Iris blades in an enlarger lens need a pin at each end: 24 per lens, 24,000 a year.

The blade is steel, 0.06 mm thick. At each pin it has a 0.9 mm hole in the middle of a dimple that is pressed 0.07 mm towards the pin's side. Inside and out, the dimple narrows from 1.39 mm across at the blade's face to 1.25 mm at its floor. Other blades slide across the back of this dimple, so nothing may stand above the blade there.

The pin's free end works in a 1.5 mm hole or a 1.5 mm wide slot, in plates 1.4 mm thick. These plates face each other 0.9 to 1.05 mm apart, with the blades between them. The pin must stay engaged wherever the blade floats in that gap, and may stand at most 0.1 mm out of the far side of its plate. It turns and slides dry, under very light load, and must not work loose in the blade.

The length follows from the gap. I make the pin 1.4 mm long below its shoulder. If the blade floats against the opposite plate, at least 0.48 mm of pin is still in its hole; if it lies down, the dimple dips into the hole and the pin stands 0.07 mm out of the plate's far side.

The pin is 1.4 mm across, for 0.1 mm of play in hole or slot, and its tip has a 0.1 mm chamfer to find the hole. A shoulder bears on the dimple, and a 0.9 mm tail passes through the blade. The tail is riveted into a head 0.07 mm thick that just fills the dimple, so the next blade slides over it.

Brass C260 is ductile enough for both heading and riveting, and it runs dry against the plates. Cold heading from wire suits the number and wastes almost nothing. The blanks are tumbled before riveting.

The part in CadQuery (millimetres):

```python
"""Blade pin."""

import cadquery as cq

BLADE_T = 0.06
PIN_D = 1.4
PIN_L = 1.4
PIN_EDGE = 0.1
TAIL_D, HEAD_D, HEAD_T = 0.9, 1.25, 0.07  # the rivet heads lie flush in dimples, so that the blades slide over them

pin = (
    cq.Workplane("XZ")
    .polyline([
        (0, -PIN_L), (PIN_D / 2 - PIN_EDGE, -PIN_L), (PIN_D / 2, PIN_EDGE - PIN_L), (PIN_D / 2, 0),
        (TAIL_D / 2, 0), (TAIL_D / 2, BLADE_T), (HEAD_D / 2, BLADE_T), (HEAD_D / 2 + HEAD_T, BLADE_T + HEAD_T),
        (0, BLADE_T + HEAD_T),
    ])
    .close()
    .revolve(360, (0, 0, 0), (0, 1, 0))
)

result = pin
```
